A small suction fan has an impeller with open blades. It needs a front plate that closes them and leads the air in.

- Datum: the top face of the fixed wall under the fan, on the fan's axis. Heights in mm upward.
- Fixed wall: 2 thick, with a round inlet of 25.3 mm. It must not be touched; the gap should leak little.
- Impeller: glass-filled nylon (PA6-GF30), nine blades, with flat edges at height 3.5. They run from radius 12.3 to 29.8.
- The part is joined to the blades for good and must centre itself on them.
- Housing round the fan: inner radius 33.
- Speed: 23,000 rpm, one way. The whole fan is balanced afterwards.
- Air: damp, drawn upward through the inlet.
- 50,000 a year, from two-part moulds.

The joint decides the material: a weld to glass-filled nylon wants the same resin, so this is PA6-GF30, injection moulded and then welded ultrasonically to the blade edges.

The plate is a flat ring 1.3 mm thick and 60 mm across, just covering the blades. At 23,000 rpm its rim moves at 72 m/s. The spin stress is at most about 1,360 x 72² = 7 MPa, low for this resin, so it needs no ribs.

A short neck with a 22 mm bore reaches 1.5 mm down into the fixed inlet. It runs there with about 0.55 mm of gap all round, which keeps air from slipping back without touching.

On the other side, a 0.8 mm lip stands up inside the blades' inner ends and centres the plate before welding. The inlet's bore lies in one half of the mould, so no parting step crosses it.

The blade edges are flat, and flat on flat this nylon melts unevenly and holds poorly. So six pointed ridges run round the plate's upper face, at radii from 14 to 29 mm, each 0.4 mm high and 0.5 mm wide at its foot. Each crosses all nine blades however the plate is turned, so they need no lining up, and there they melt into the joint. Between the blades they stay, 0.4 mm high in a passage of 6 mm, and cost the air a little drag. While the blades still rest on the ridges, the lip reaches 0.8 - 0.4 = 0.4 mm past their flat edges to centre the plate.

CAD program (CadQuery, mm):

```python
"""Impeller shroud. The top face of the fixed wall, the brief's datum, is at z = 37 (CASE_TOP_Z)."""

import cadquery as cq

CASE_TOP_Z = 37
IMPELLER_R = 30
EYE_R = 11
BLADE_Z = (40.5, 46.5)
RIDGE_RS, RIDGE_W, RIDGE_H = range(29, 13, -3), 0.5, 0.4  # from the rim inward, as the profile runs


def half_section(*points):
    """A profile of (radius, height) to revolve about z."""
    return cq.Workplane("XZ").polyline(points).close()


top, neck = BLADE_Z[0], CASE_TOP_Z - 1.5
ridges = [(r + out, top + up) for r in RIDGE_RS for out, up in ((RIDGE_W / 2, 0), (0, RIDGE_H), (-RIDGE_W / 2, 0))]
# its inner lip centres the blades for welding, and its ridges melt where the blades cross them
shroud = half_section(
    (EYE_R, neck), (EYE_R + 1.1, neck), (EYE_R + 1.2, top - 1.3), (IMPELLER_R, top - 1.3), (IMPELLER_R, top),
    *ridges, (EYE_R + 1.2, top), (EYE_R + 1.1, top + 0.8), (EYE_R + 0.1, top + 0.8),
).revolve(360, (0, 0, 0), (0, 1, 0))

result = shroud
```
